Design the link that drives a pipette's PVDF piston down and lets a spring lift it again; 30,000 are needed a year, and each is autoclaved with the piston at 121 °C. With heights from the bottom of the piston's socket, which is 2.92 mm wide and 6 mm deep, the link passes a 3.3 mm hole in a fixed spring cup at 7.3 to 8.3 mm and meets the flat end of the plunger shaft, 4.6 × 3 mm, at 48.1 mm. A return spring, 5.2 mm outside and 4.2 mm inside, stands on the cup at 8.3 mm and must push the link up with 5 N at rest and 7.4 N after 15.7 mm of travel, inside a fixed post whose bore narrows from 6.2 to 5.8 mm, and the piston's seal adds up to 3 N of drag.

A pin with a head does the whole job: the shaft pushes on top of the head and the spring pushes under it. The load is small: the shaft presses on the head with up to 7.4 + 3 = 10.4 N, but the spring bears its 7.4 N right there, so the 3 mm shank carries only the seal's 3 N, or 0.4 MPa. Stainless 304 wire stands the autoclave and can be cold headed, which wastes no metal and suits 30,000 a year.

The head is 5.2 mm across, so the spring's end coil bears on it fully, and it still has about 0.3 mm a side in the narrowest part of the post. It is 1.5 mm thick. That takes 5.2² × 1.5 / 3² = 4.5 mm of wire, 1.5 diameters, which can be upset in one blow without buckling.

The 3 mm shank leaves 0.6 mm a side inside the spring and steadies it, as a spring this long and slim would bow. The overall length is 48.1 mm. The lower end is chamfered to enter the socket, and has a diamond knurl up to 6 mm, because a plain press fit in PVDF can relax in the autoclave.

CAD program (FreeCAD, mm):

```python
"""Piston rod. The lower end has a diamond knurl, which keeps the piston on through autoclaving."""

import FreeCAD as App
import Part
from FreeCAD import Vector

WHEEL_Z = 31.2
POST_H = 23.4
SHAFT_Z = WHEEL_Z + POST_H
PISTON_Z = 5
PISTON_FLOOR = 1.5
ROD_D = 3
ROD_HEAD = (5.2, 1.5)

long, r, head = SHAFT_Z - PISTON_Z - PISTON_FLOOR, ROD_D / 2, ROD_HEAD[0] / 2
neck = long - ROD_HEAD[1]

tip = Part.makeCone(r - 0.3, r, 0.5)
shaft = Part.makeCylinder(r, neck - 0.5, Vector(0, 0, 0.5))
cap = Part.makeCylinder(head, ROD_HEAD[1], Vector(0, 0, neck))
cap = cap.makeFillet(0.4, [e for e in cap.Edges if abs(e.CenterOfMass.z - long) < 0.01])
rod = tip.multiFuse([shaft, cap]).removeSplitter()

result = rod
Part.show(result)
```
